- Closes the top of a propeller hub and steadies the propeller, which has 0.15 mm of axial play under its lock nut.
- Measure heights from the hub's top face, which is 15.2 mm across with a 10.7 mm recess in its middle.
- The lock nut, 5.5 mm across flats, rises to 2.95.
- The shaft's M3 thread ends at 10.3.
- The owner takes the cap off and puts it back with finger and thumb, without tools.
- It spins at up to 5,200 rpm, clockwise on half the rotors and anticlockwise on the others. The nut alone retains the propeller.
- It is the most visible part of the rotor and should look like bright metal.
- Outdoors, dry. 240,000 a year.

A metal cap would need turning and would add weight at the top of the mast. I mould it in ABS, which takes chrome plating well, then drill and tap the boss after plating so that the thread stays clean.

The dome is 16.2 mm across, so its rim covers the hub's edge, and 13.5 mm high with a 1.5 mm wall. Inside, a 6 mm boss starts at 4.3, which clears the nut by 1.35 mm. Its M3 thread runs to 11.1, beyond the shaft's tip, so the rim meets the propeller before the thread runs out. About 6 mm engages, twice the thread's diameter.

Two shallow dimples on opposite sides give finger and thumb a hold. The inside doesn't follow them, so the wall thins there to about 0.9 mm. On one hand of rotor, starting torque tends to unscrew the cap. Friction at the rim and thread resists that, and the nut below keeps the propeller if it fails.

The part in CadQuery (millimetres):

```python
"""Spinner cap."""

import math
import cadquery as cq

WALL = 1.5
BOSS_DRAFT = 1
SHAFT_THREAD = 3
CAP_D, CAP_H = 16.2, 13.5
CAP_BOSS_D, CAP_BOSS_Z, CAP_TAPPED, CAP_DRILLED, CAP_DRILL = 6, 4.3, 6.8, 7.6, 2.5  # M3
CAP_CURVE = [(1, 0), (0.92, 0.3), (0.74, 0.62), (0.44, 0.9), (0, 1)]  # shares of radius and height
CAP_DIMPLE_Z, CAP_DIMPLE_AT, CAP_DIMPLE_R, CAP_DIMPLE_TILT = 7, 6, 20, 20  # height and radius of its middle, radius of its hollow, lean


def tan(degrees):
    return math.tan(math.radians(degrees))


def tapered_round(d, start, end, draft=BOSS_DRAFT):
    """A boss or hole along z: diameter d at start, growing by its draft toward end."""
    height = end - start
    cone = cq.Solid.makeCone(d / 2, d / 2 + height * tan(draft), height, cq.Vector(0, 0, start), cq.Vector(0, 0, 1))
    return cq.Workplane(obj=cone)


def cap_body(inset):
    r, height = CAP_D / 2 - inset, CAP_H - inset
    return (
        cq.Workplane("XZ")
        .spline([(r * a, height * b) for a, b in CAP_CURVE], tangents=[(-0.1, 1), (-1, 0)])
        .lineTo(0, 0)
        .lineTo(r, 0)
        .wire()
        .revolve(360, (0, 0), (0, 1))
    )


def cap_moulding():
    """The dome with a dimple for finger and thumb, and its boss, cored for the tap drill."""
    tilt = math.radians(CAP_DIMPLE_TILT)
    dimple = cq.Workplane("XY").sphere(CAP_DIMPLE_R).translate(
        (0, CAP_DIMPLE_AT + CAP_DIMPLE_R * math.cos(tilt), CAP_DIMPLE_Z + CAP_DIMPLE_R * math.sin(tilt))
    )
    return (
        cap_body(0)
        .cut(dimple)
        .cut(dimple.rotate((0, 0, 0), (0, 0, 1), 180))
        .cut(cap_body(WALL))
        .union(tapered_round(CAP_BOSS_D, CAP_BOSS_Z, CAP_H - WALL))
        .cut(tapered_round(CAP_DRILL - 0.3, CAP_BOSS_Z, CAP_BOSS_Z + CAP_DRILLED - 0.5, -BOSS_DRAFT))
    )


def make_spinner_cap():
    """Screws onto the shaft's end above the lock nut, until its rim bears on the propeller and takes up its play, finger tight."""
    floor = CAP_BOSS_Z + CAP_DRILLED
    thread = (
        cq.Workplane("XZ")
        .polyline([
            (0, 0), (SHAFT_THREAD / 2, 0), (SHAFT_THREAD / 2, CAP_BOSS_Z + CAP_TAPPED), (CAP_DRILL / 2, CAP_BOSS_Z + CAP_TAPPED),
            (CAP_DRILL / 2, floor), (0, floor + CAP_DRILL / 2 * tan(31)),
        ])
        .close()
        .revolve(360, (0, 0), (0, 1))
    )
    return cap_moulding().cut(thread)


result = make_spinner_cap()
```
